Needed 300 times a year, this block carries heat from a shaker's platform (25 to 100 °C) into a 96-well polypropylene plate and holds it against 4.3 N sideways. From the centre of its underside, captive M4 screws stand at (±66.5, ±50.5) mm, each with a 0.4 mm spring under the head, an 8.8 mm neck of 3 mm diameter, then 5.5 mm of thread that must reach 4.9 mm into the platform; M2.5 screws at (±70.5, ±6) hold clips whose feet lie 2.8 mm above the plate's foot. The plate has a 127.76 × 85.48 × 2.41 mm flange, a skirt 122.4 × 80.2 mm inside (corner H12 cut by 6.4), and 7.5 mm round-bottomed wells at 9 mm pitch, 1.3 mm above its foot, joined along rows and columns by 1 mm ribs ending 12.8 mm up (3.4 in columns 2, 5, 8, 11 and rows 3, 6).

Heat must reach the wells' sides, so a 118 × 77 mm core rises 34 mm from a recess that clears the flange. Aluminium 6061-T6 conducts well and mills cleanly; base and core are one piece, with no joint in the heat path.

The plate outgrows the metal by 0.9% at 100 °C. Pockets at 9.04 mm pitch halve the mismatch, and diameters of 7.8, 8.0 and 8.2 mm from the middle outward take the rest. Their bottoms match the wells' radius.

Slots 2 mm wide take the ribs, with 0.3 mm under their ends. The deepest stop 0.3 mm above the base's top, so a slitting saw runs out freely. One core corner is cut, so the plate seats one way round.

The 9 mm base sets the screws' 4.9 mm reach. Its corner holes have 3 mm of M4 thread over a 4.5 mm bore 6 mm deep, which hides the 5.5 mm thread of an undone screw.

CAD program (CadQuery, mm):

```python
"""Block."""

from math import hypot
import cadquery as cq

PITCH, COLUMNS, ROWS = 9, 12, 8
WELL_D = 7.5
WELL_LIFT = 1.3
RIB_END = 12.8
LONG_RIB_END = 3.4
LONG_COLUMNS, LONG_ROWS = (2, 5, 8, 11), (3, 6)
BASE_L, BASE_W, BASE_T, BASE_R, EDGE = 153, 121, 9, 6, 0.4
RECESS_L, RECESS_W, RECESS_R, RECESS_DEPTH = 131, 90, 3.5, 3    # clears the ANSI/SLAS 1 flange; the core locates the plate
CORE_L, CORE_W, CORE_R, CORE_TOP = 118, 77, 2, 40   # made to this one make of plate, as is each block of the range
KEY_CORNER = 6                                  # takes the plate one way round only
POCKET_PITCH = 9.04                             # the ANSI/SLAS 4 pitch of 9 with half the 0.9% by which the plate outgrows the block from 25 to 100 C
POCKET_SIZES = ((25, 7.8), (44, 8), (60, 8.2))  # out to this distance from the middle: diameter
SLOT_W, SLOT_PLAY = 2, 0.3                      # for the plate's ribs, with play under their ends
LEAD_IN, SLOT_LEAD_IN = 0.5, 1                  # on the core and its pockets; on the slots
FLOAT = 0.2                                     # the wells seat before the flange
FIX_X, FIX_Y = 133, 101                         # the shaker platform's hole pattern
FIX_HOLE, FIX_DEPTH = 4.5, 6                    # from below; M4 thread above it keeps the screw captive
CLIP_X = 70.5
CLIP_SCREW_PITCH = 12
SCREW_D = 2.5
THREAD_D = 4
FLOOR_Z = BASE_T - RECESS_DEPTH
PLATE_Z = FLOOR_Z + FLOAT
POCKET_Z = PLATE_Z + WELL_LIFT
COLUMN_X = [(i - (COLUMNS - 1) / 2) * PITCH for i in range(COLUMNS)]
ROW_Y = [((ROWS - 1) / 2 - i) * PITCH for i in range(ROWS)]
COLUMN_RIBS = [(x, LONG_RIB_END if i in LONG_COLUMNS else RIB_END) for i, x in enumerate(COLUMN_X, 1)]
ROW_RIBS = [(y, LONG_RIB_END if i in LONG_ROWS else RIB_END) for i, y in enumerate(ROW_Y, 1)]
COLUMN_SLOTS = [(x * POCKET_PITCH / PITCH, PLATE_Z + end - SLOT_PLAY) for x, end in COLUMN_RIBS]
ROW_SLOTS = [(y * POCKET_PITCH / PITCH, PLATE_Z + end - SLOT_PLAY) for y, end in ROW_RIBS]
POCKETS = [(x, y, next(d for reach, d in POCKET_SIZES if hypot(x, y) < reach)) for y, _ in ROW_SLOTS for x, _ in COLUMN_SLOTS]
FIXINGS = [(i * FIX_X / 2, j * FIX_Y / 2) for i, j in ((-1, -1), (1, -1), (1, 1), (-1, 1))]
CLIP_SCREWS = [(i * CLIP_X, j * CLIP_SCREW_PITCH / 2) for i in (-1, 1) for j in (-1, 1)]
ON_FLOOR = (True, True, False)


def keyed_outline(length, width, radius, cut):
    """A rounded rectangle with the corner at well H12 cut off."""
    x, y = length / 2, width / 2
    points = [(-x, -y), (x - cut, -y), (x, -y + cut), (x, y), (-x, y), (-x, -y)]
    return cq.Sketch().polygon(points).vertices().fillet(radius).reset()


def pocket(diameter):
    """Its bottom has the well's own radius round a flat as wide as the play, so that a well slides on it and never climbs."""
    r, ball = diameter / 2, WELL_D / 2
    return (
        cq.Workplane("XZ")
        .moveTo(0, POCKET_Z)
        .lineTo(r - ball, POCKET_Z)
        .tangentArcPoint((r, POCKET_Z + ball), relative=False)
        .lineTo(r, CORE_TOP - LEAD_IN)
        .lineTo(r + LEAD_IN, CORE_TOP)
        .lineTo(0, CORE_TOP)
        .close()
        .revolve(360, (0, 0, 0), (0, 1, 0))
    )


block = (
    cq.Workplane("XY")
    .box(BASE_L, BASE_W, BASE_T, centered=ON_FLOOR)
    .edges("|Z").fillet(BASE_R)
    .faces("|Z").edges().chamfer(EDGE)
)
recess = (
    cq.Workplane("XY", origin=(0, 0, FLOOR_Z))
    .box(RECESS_L, RECESS_W, RECESS_DEPTH, centered=ON_FLOOR)
    .edges("|Z").fillet(RECESS_R)
)
block = block.cut(recess)

# Core, with a lead-in for the plate's skirt
core = (
    cq.Workplane("XY", origin=(0, 0, FLOOR_Z))
    .placeSketch(keyed_outline(CORE_L, CORE_W, CORE_R, KEY_CORNER))
    .extrude(CORE_TOP - FLOOR_Z)
    .faces(">Z").edges().chamfer(LEAD_IN)
)
block = block.union(core)

# Rib slots, which leave 13 x 9 posts
for x, z in COLUMN_SLOTS:
    block = block.cut(cq.Workplane("XY", origin=(x, 0, z)).box(SLOT_W, RECESS_W, CORE_TOP, centered=ON_FLOOR))
for y, z in ROW_SLOTS:
    block = block.cut(cq.Workplane("XY", origin=(0, y, z)).box(RECESS_L, SLOT_W, CORE_TOP, centered=ON_FLOOR))
vee = SLOT_W + 2 * SLOT_LEAD_IN
block = block.cut(
    cq.Workplane("XZ").workplane(offset=-RECESS_W / 2)
    .pushPoints([(x, CORE_TOP) for x, _ in COLUMN_SLOTS])
    .polygon(4, vee)
    .extrude(RECESS_W)
)
block = block.cut(
    cq.Workplane("YZ").workplane(offset=-RECESS_L / 2)
    .pushPoints([(y, CORE_TOP) for y, _ in ROW_SLOTS])
    .polygon(4, vee)
    .extrude(RECESS_L)
)

for _, size in POCKET_SIZES:
    hollow = pocket(size).val()
    hollows = [hollow.moved(cq.Location((x, y, 0))) for x, y, d in POCKETS if d == size]
    block = cq.Workplane(obj=block.val().cut(*hollows))

block = (
    block.faces("<Z").workplane(origin=(0, 0, 0))
    .pushPoints(FIXINGS)
    .cboreHole(THREAD_D, FIX_HOLE, FIX_DEPTH)
    .pushPoints(CLIP_SCREWS)
    .hole(SCREW_D)  # chamfered on top; tapped through from below, where the core leaves the chuck room
)

result = block
```
